This housing protects the controller of a CNC router from wood dust and knocks. It rides on the back of the moving beam, on a board 6 thick that slopes down at 30 degrees.

Datum: the circuit board's middle, x along the beam, y down the slope.

- Circuit board 126 x 80 x 1.6, with four screw holes at x = ±58, y = ±35. Its plugs stand 9 above it; leads need 20. Five plug-in motor drivers with heat sinks stand higher, in sockets about 8.5 high.
- The sloping board ends at y = 6. M5 screws with nuts may go through it.
- Four cables leave at the +x end and eight at the -x end, 2 to 4 mm thick, held against pulling by ties 3.6 wide.
- A 6 mm supply cord enters at the -x end, y = -18, through a grommet for a 9.5 hole.
- A USB plug enters at the +x end, y = -13.
- About 6 W of heat, no fan, room up to 35 °C.
- A flat lid with fourteen slots, 40 x 3.5, closes it with four screws.
- 1,000 a year.

An open tray with everything reached from above suits both printing and wiring. It is PLA, printed on its floor: 150 x 96 x 34, walls 2.4, floor 3.

The circuit board stands on four posts at 10, clear of the fixing screws' heads, which leaves 22.4 above it for parts and leads. A driver's socket, pin strip and board take about 8.5 + 2.5 + 1.6 = 12.6 of that, so its heat sink may be 8 high at most, and leads pass beside it. Four corner posts take the lid's screws.

Each end has an opening 20 wide from 18 up to the rim, so cables are laid in, plugs and all, before the lid goes on. Outside each opening a tongue 10 long has a tunnel for a cable tie, which takes the pull. The grommet's hole and the USB opening have their own places in the ends. The grip of a small USB plug reaches up to 3 below the circuit board's top, to 8.6, so the USB opening starts at 8. If it started at 11, only 0.6 below that top, the grip would strike the wall by up to 2.4.

Only the upper part rests on the sloping board, so both M5 screws are at y = -23. Eleven slots in the lower wall, beside the circuit board, let cool air in, and some fine dust with it. Warm air leaves through the lid's slots, which lie open to falling dust too. PLA softens early, so the temperature inside must be tested at 35 °C.

CAD program (CadQuery, mm):

```python
"""Control box. x and y from the circuit board's middle, z from the underside of the floor."""

import cadquery as cq

BOTH = (1, -1)
M5_HOLE = 5.5
TIE_LOOP = (19, 13)
BOX_L = 150
BOX_W = 96
BOX_H = 34
BOX_WALL = 2.4
BOX_FLOOR = 3
BOX_SCREWS, LID_SCREWS = ((-40, -23), (40, -23)), (69, 42)
BOARD_Z = 10
BOARD_HOLES = (58, 35)
POWER_PLUG = (-56, -18)
USB_Y = -13
GROMMET_D = 9.5
WAY_Y, WAY_Z, TONGUE = 12, 18, 10  # where the cables leave the box


def rounded(x, y, r):
    return cq.Sketch().rect(x, y).vertices().fillet(r)


def rods(points, d, z, height):
    return cq.Workplane("XY", origin=(0, 0, z)).pushPoints(points).circle(d / 2).extrude(height)


def tie_way(end):
    """A tunnel for a cable tie, round a bridge that the cables lie on."""
    tie = cq.Workplane("YZ", origin=(end * (BOX_L + TONGUE) / 2, WAY_Y, WAY_Z + 0.3))
    outer = tie.placeSketch(rounded(*[side + 4.4 for side in TIE_LOOP], 4.2)).extrude(2.5, both=True)
    inner = tie.placeSketch(rounded(*[side - 0.4 for side in TIE_LOOP], 2)).extrude(2.5, both=True)
    return outer.cut(inner)


def corners(x, y):
    return [(sx * x, sy * y) for sx in BOTH for sy in BOTH]


box = cq.Workplane("XY").placeSketch(rounded(BOX_L, BOX_W, 6)).extrude(BOX_H)
box = box.cut(
    cq.Workplane("XY", origin=(0, 0, BOX_FLOOR))
    .placeSketch(rounded(BOX_L - 2 * BOX_WALL, BOX_W - 2 * BOX_WALL, 3.6))
    .extrude(BOX_H)
)
box = (
    box.union(rods(corners(*LID_SCREWS), 9, 0, BOX_H))
    .cut(rods(corners(*LID_SCREWS), 2.3, BOX_H, -10))
    .union(rods(corners(*BOARD_HOLES), 7, 0, BOARD_Z))
    .cut(rods(corners(*BOARD_HOLES), 2.3, BOARD_Z, -9))
    .cut(rods(BOX_SCREWS, M5_HOLE, 0, BOX_FLOOR))
)
box = box.cut(
    cq.Workplane("XY", origin=(0, WAY_Y, WAY_Z))
    .box(2 * BOX_L, 20, BOX_H - WAY_Z, centered=(True, True, False))
)
for end in BOTH:
    tongue = (
        cq.Workplane("XY", origin=(end * (BOX_L + TONGUE) / 2, WAY_Y, 0))
        .box(TONGUE, 18, WAY_Z, centered=(True, True, False))
    )
    box = box.union(tongue).cut(tie_way(end))

# for the USB plug, whose grip reaches below the circuit board
box = box.cut(
    cq.Workplane("XY", origin=(0, USB_Y, BOARD_Z - 2))
    .box(BOX_L, 16, BOX_H - BOARD_Z + 2, centered=(False, True, False))
)
box = box.cut(
    cq.Workplane("YZ", origin=((BOX_WALL - BOX_L) / 2, POWER_PLUG[1], BOARD_Z + 6))
    .circle(GROMMET_D / 2)
    .extrude(BOX_WALL, both=True)
)
# vents
box = box.cut(
    cq.Workplane("XY", origin=(0, BOX_W / 2, BOX_H / 2 + 2))
    .rarray(10, 1, 11, 1)
    .box(4, 3 * BOX_WALL, 16)
)

result = box
```
